The plunger of a door-lock actuator carries motion from a nut to the latch's link, 16 mm out and back. From the housing's front wall, plunger in and rearward positive, it offers the link an 8.2 mm head on a 5.4 mm stalk at −23.7 mm, fills a boot cuff of 15 mm bore at −19 mm with an 18.2 mm recess behind it, slides in an 11.8 mm bore from −12 mm, and holds an 11 × 9 × 5 mm nut centred at 27 mm on a 6.8 mm screw reaching forward to 5.5 mm. Above and below the nut it carries a 4 mm thick rubber buffer with a 7.1 × 3.4 mm hole, and is kept from turning by rails 7.9 mm apart, 10.2 to 15.2 mm from the axis. Stops load the buffers with 240 N in all, a thumb the head with 100 N sideways; 200,000 yearly, −40 to 80 °C.

Acetal slides well, springs back and can be moulded in one piece from link head to nut. The mould parts on the upright plane through the axis; a slide cores the tube for the screw and, with a 2.2 mm pin, the head.

The tube is 11.4 mm outside, 0.2 mm clear of its bore all round, and 8 mm inside at the mouth. On the stalk the thumb's force acts 3.6 mm from the root: 360 / 15 = 24 MPa.

At the rear a 12 × 11 × 11.6 mm crosshead has a slot open to both sides, into which the nut slides. Behind the nut 2.85 mm of wall takes the blows. Two pegs, 7.5 × 3.8 mm, stretch the buffers' holes and run on between the rails. Each takes 120 N about 2 mm from its root, 13 MPa nominal, and R1 at the root softens the notch. A 19.2 mm disc behind the 16 mm collar keeps the boot on.

The part in FreeCAD (millimetres):

```python
"""Plunger. Parted on x = 0: the nut's seat opens to both sides, and a slide cores the tube."""

from math import radians, tan

import FreeCAD as App
import Part
from FreeCAD import Vector

WALL, DRAFT, PLAY, FLOAT = 1.8, 1, 0.2, 0.3  # play and float where pieces run
SLOPE = tan(radians(DRAFT))
HALF = 17
BLEND_R = 0.4
NOSE_BORE = 11.8
LEAD_IN = 0.5
NUT_H = 9
NUT_L = 5
NUT_Y = 27
COLLAR_R, COLLAR_Y, STALK_R, INDEX_T, INDEX_H = 8, -19.9, 2.7, 1, 1
BALL_R, BALL_Y, BELT_L, TIP_R, TIP_Y = 4.1, -22.9, 1.5, 3.8, -26.6
BALL_CORE_D = 2.2  # the head is cored from inside, against sink
TUBE_BORE = 8
CROSSHEAD_W = 12
CROSSHEAD_L = 11
CROSSHEAD_H = 11.6
PEG_W, PEG_L, PEG_ROOT_R = 7.5, 3.8, 1
BUFFER_R = 0.8
DISC_R, DISC_Y = 9.6, (-18.6, -17.5)  # it lies in the boot's front cuff
TUBE_R = NOSE_BORE / 2 - PLAY
PEG_Z = HALF - WALL - FLOAT


def rounded_rect(width, height, radius, z):
    x, y = width / 2 - radius, height / 2 - radius
    centres = (Vector(x, y, z), Vector(-x, y, z), Vector(-x, -y, z), Vector(x, -y, z))
    arcs = [
        Part.makeCircle(radius, centre, Vector(0, 0, 1), 90 * i, 90 * (i + 1))
        for i, centre in enumerate(centres)
    ]
    edges = []
    for i, arc in enumerate(arcs):
        start = arcs[i - 1].valueAt(arcs[i - 1].LastParameter)
        edges += [Part.makeLine(start, arc.valueAt(arc.FirstParameter)), arc]
    return Part.Wire(edges)


def drafted_block(length, height, radius, reach, draft):
    """Block around the nut's centre, drafted from x = 0 to both sides."""
    inset = reach * tan(radians(draft))
    sections = [
        rounded_rect(length - 2 * d, height - 2 * d, radius - d, z)
        for d, z in ((inset, -reach), (0, 0), (inset, reach))
    ]
    block = Part.makeLoft(sections, True, True)
    # x to y, y to z, z to x
    block.Placement = App.Placement(Vector(0, NUT_Y, 0), App.Rotation(Vector(1, 1, 1), 120))
    return block


def tube_bore():
    points = []
    for d, floor, mouth in ((BALL_CORE_D, BALL_Y - BELT_L, DISC_Y[1]), (TUBE_BORE, DISC_Y[1], NUT_Y + CROSSHEAD_L / 2)):
        points += [((d - (mouth - floor) * SLOPE) / 2, floor), (d / 2, mouth)]
    points = [(0, points[0][1])] + points + [(0, points[-1][1])]
    outline = Part.makePolygon([Vector(x, y, 0) for x, y in points + points[:1]])
    return Part.Face(outline).revolve(Vector(0, 0, 0), Vector(0, 1, 0), 360)


# Tube, disc, collar, stalk and ball head
side = [
    Vector(x, y, 0)
    for x, y in (
        (0, TIP_Y),
        (0, NUT_Y),
        (TUBE_R, NUT_Y),
        (TUBE_R, DISC_Y[1] + 0.1),
        (DISC_R, DISC_Y[1]),
        (DISC_R, DISC_Y[0]),
        (COLLAR_R, DISC_Y[0]),
        (COLLAR_R, COLLAR_Y),
        (STALK_R, COLLAR_Y - 0.2),
        (STALK_R, BALL_Y + 0.7),
        (BALL_R, BALL_Y),
        (BALL_R, BALL_Y - BELT_L),
        (TIP_R, TIP_Y + 0.9),
    )
]
chord = side[0] - side[-1]
crown = (side[0] + side[-1]) * 0.5 + Vector(-chord.y, chord.x, 0) * (0.22 / chord.Length)
tip = Part.Arc(side[-1], crown, side[0]).toShape()
outline = Part.Wire(Part.makePolygon(side).Edges + [tip])

# The profile's corners are rounded as the upright edges of a thin plate
plate = Part.Face(outline).extrude(Vector(0, 0, 1))
corners = App.BoundBox(1, TIP_Y, 0.1, DISC_R, DISC_Y[0] - 0.5, 0.9)
plate = plate.makeFillet(0.4, [e for e in plate.Edges if corners.isInside(e.CenterOfMass)])
head = [f for f in plate.Faces if abs(f.CenterOfMass.z) < 0.01][0]
plunger = head.revolve(Vector(0, 0, 0), Vector(0, 1, 0), 360)

# index rib
rib = Part.makeBox(
    COLLAR_R - 0.3, 2 * INDEX_H, INDEX_T, Vector(-(COLLAR_R - 0.3), COLLAR_Y - INDEX_H, -INDEX_T / 2)
)
plunger = plunger.fuse(rib)

# Crosshead; its two pegs carry the buffers and run between the rails
crosshead = drafted_block(CROSSHEAD_L, CROSSHEAD_H, BUFFER_R, CROSSHEAD_W / 2, DRAFT)
pegs = Part.Face(rounded_rect(PEG_W, PEG_L, BUFFER_R, -PEG_Z)).extrude(Vector(0, 0, 2 * PEG_Z))
pegs.translate(Vector(0, NUT_Y, 0))
peg_roots = App.BoundBox(
    -PEG_W / 2 - 0.1, NUT_Y - PEG_L / 2 - 0.1, -CROSSHEAD_H / 2 - 0.1,
    PEG_W / 2 + 0.1, NUT_Y + PEG_L / 2 + 0.1, CROSSHEAD_H / 2 + 0.1,
)
plunger = plunger.fuse(crosshead).fuse(pegs)
plunger = plunger.makeFillet(PEG_ROOT_R, [e for e in plunger.Edges if peg_roots.isInside(e.CenterOfMass)])
peg_ends = [e for e in plunger.Edges if abs(abs(e.CenterOfMass.z) - PEG_Z) < 0.001]
plunger = plunger.makeChamfer(LEAD_IN, peg_ends)

# The nut's seat and the bore for the screw
seat = drafted_block(NUT_L + FLOAT, NUT_H + PLAY, BLEND_R, CROSSHEAD_W, -DRAFT / 2)
plunger = plunger.cut(seat).cut(tube_bore())

result = plunger
Part.show(result)
```
